The outer plate of a cable entry on a motor's terminal box.
- Datum: its inner face; heights are from the lid's underside, y across.
- It closes on a second plate with an outline 62 wide at the foot, 58.5 at the top, from -2.3 to 21 high.
- Two rubber inserts, one on a 12 mm cable at (12, 10), one on a 9 mm cable at (-12, 10). Free, each has a cone toward this plate that narrows over 3 mm, from 18 to 13 and from 15 to 10 across. It starts 0.75 beyond the datum.
- Tightening must press the rubber onto the sheaths, to seal and to grip.
- M3 screws at (±25, 6) and (0, 12).
- Coolant spray, IP65.
- 6,000 a year.

The plate turns the pull of three screws into a squeeze round two cables. Each way is a cone that narrows outward: 18.2 to 13.2 for the thick cable, 15.2 to 10.2 for the thin one, over 3 mm. When the plate closes, it drives the insert 0.75 mm along. At 2.5 mm of radius per 3 mm of length, less 0.1 of play, the rubber closes by about 0.5 mm a side.

It is die cast in A380, 3.5 thick, and needs no machining. The cones draw from the inner face. The screw holes taper from 4 mm outside to 3.4 inside, so they can be cored and still guide an M3 screw. The outer edges draft 4° and are rounded 0.5.

The outline follows the plate beneath. The third screw stands between the cables and holds the plate down there too.

CAD program (OpenSCAD, mm):

```openscad
// Clamp plate. Its inner face is at z = 0; x runs across (the brief's y) and y is the height above the lid's underside.

$fn = 96;

CLEARANCE_M3 = 3.4;
DRAFT_IN = 3;
LID_W = 60;
LID_H = 21;
LID_EDGE_R = 3;
LID_DRAFT = 2;
ENTRY_DROP = 2.3;
EAR_H = 9;
EAR_W = 62;
PLATE_T = 3.5;
BOX_EDGE_R = 0.5;
TUNNEL_MID = 10;
// the two screened cables from the drive
POWER_CABLE = 12;
SIGNAL_CABLE = 9;
WAY_Y = 12;
CABLE_WAYS = [[POWER_CABLE, [WAY_Y, TUNNEL_MID]], [SIGNAL_CABLE, [-WAY_Y, TUNNEL_MID]]];
ENTRY_SCREWS = [[-25, 6], [25, 6]];
MIDDLE_SCREW = [0, 12];
INSERT_WALL = 3;
INSERT_LIP = 0.5;
CONE_L = 3;
EPS = 0.01;

// Corners are [x, y, radius], counterclockwise.
EAR = [
    [EAR_W / 2 - 0.2, -ENTRY_DROP, 1],
    [EAR_W / 2, 0, 0],
    [EAR_W / 2 - EAR_H * tan(DRAFT_IN), EAR_H - 0.6, 0],
    [LID_W / 2 - EAR_H * tan(LID_DRAFT), EAR_H, 0]
];

// The same corners mirrored in x, running back.
function other_side(corners) =
    [for (k = [len(corners) - 1 : -1 : 0]) [-corners[k].x, corners[k].y, corners[k].z]];

// The cable entry seen from the shaft end: wider below, where its ears take the screws.
side = concat(EAR, [[LID_W / 2 - LID_H * tan(LID_DRAFT), LID_H, LID_EDGE_R]]);
entry_outline = concat(side, other_side(side));

function unit(angle) = [cos(angle), sin(angle)];
function heading(from, to) = atan2(to.y - from.y, to.x - from.x);

// One corner of an outline moved inward: a point if sharp, an arc if rounded or re-entrant.
function inset_corner(before, corner, after, inset) =
    let (
        a = heading(before, corner),
        b = heading(corner, after),
        turn = (b - a + 540) % 360 - 180,
        na = unit(a - 90),
        nb = unit(b - 90),
        miter = (na + nb) / (1 + na * nb),
        p = [corner.x, corner.y],
        r = corner.z,
        steps = ceil($fn * abs(turn) / 360),
        arc_r = turn < 0 ? -max(inset, EPS) : r - inset
    )
    r == 0 && turn > 0
        ? [p - inset * miter]
        : [for (k = [0 : steps]) p - r * miter + arc_r * unit(a - 90 + turn * k / steps)];

function inset_outline(corners, inset) =
    let (n = len(corners))
    [for (k = [0 : n - 1])
        each inset_corner(corners[(k + n - 1) % n], corners[k], corners[(k + 1) % n], inset)];

module entry_plate() {
    draft = DRAFT_IN + 1;
    steps = 24;
    edge_z = PLATE_T - BOX_EDGE_R;
    edge_inset = edge_z * tan(draft) + BOX_EDGE_R / cos(draft);

    // [inset, z] up the drafted wall and round the top edge
    levels = concat([[0, 0]], [
        for (k = [0 : steps])
            let (a = draft + (90 - draft) * k / steps)
            [edge_inset - BOX_EDGE_R * cos(a), edge_z + BOX_EDGE_R * sin(a)]
    ]);
    rings = [for (level = levels) inset_outline(entry_outline, level[0])];
    n = len(rings[0]);
    last = len(levels) - 1;

    polyhedron(
        points = [for (k = [0 : last]) for (p = rings[k]) [p.x, p.y, levels[k][1]]],
        faces = concat(
            [[for (j = [0 : n - 1]) j]],
            [[for (j = [n - 1 : -1 : 0]) last * n + j]],
            [for (k = [0 : last - 1]) for (j = [0 : n - 1])
                let (a = k * n + j, b = k * n + (j + 1) % n)
                each [[a, a + n, b + n], [a, b + n, b]]]
        ),
        convexity = 4
    );
}

// What a boring tool clears: all between its profile and the axis.
// The profile is [diameter, z] from the top down.
module bored(profile) {
    first = profile[0];
    last = profile[len(profile) - 1];
    rotate_extrude()
        polygon(concat(
            [[0, first[1] + EPS], [first[0] / 2, first[1] + EPS]],
            [for (p = profile) [p[0] / 2, p[1]]],
            [[last[0] / 2, last[1] - EPS], [0, last[1] - EPS]]
        ));
}

// A cored hole from z = 0 down.
module cored_hole(d, depth, draft = DRAFT_IN) {
    bored([[d, 0], [d - 2 * depth * tan(draft), -depth]]);
}

// Half of an insert's room, from the face between the two plates down.
module cone_seat(cable) {
    wide = cable + 2 * INSERT_WALL + 0.2;
    narrow = cable + 2 * INSERT_LIP + 0.2;
    bored([[wide, 0], [narrow, -CONE_L], [narrow - 0.1, -PLATE_T]]);
}

difference() {
    entry_plate();

    for (way = CABLE_WAYS)
        translate(way[1])
            rotate([180, 0, 0])
                cone_seat(way[0]);

    for (p = concat(ENTRY_SCREWS, [MIDDLE_SCREW]))
        translate([p.x, p.y, PLATE_T])
            cored_hole(CLEARANCE_M3 + 0.6, PLATE_T, 5);
}
```
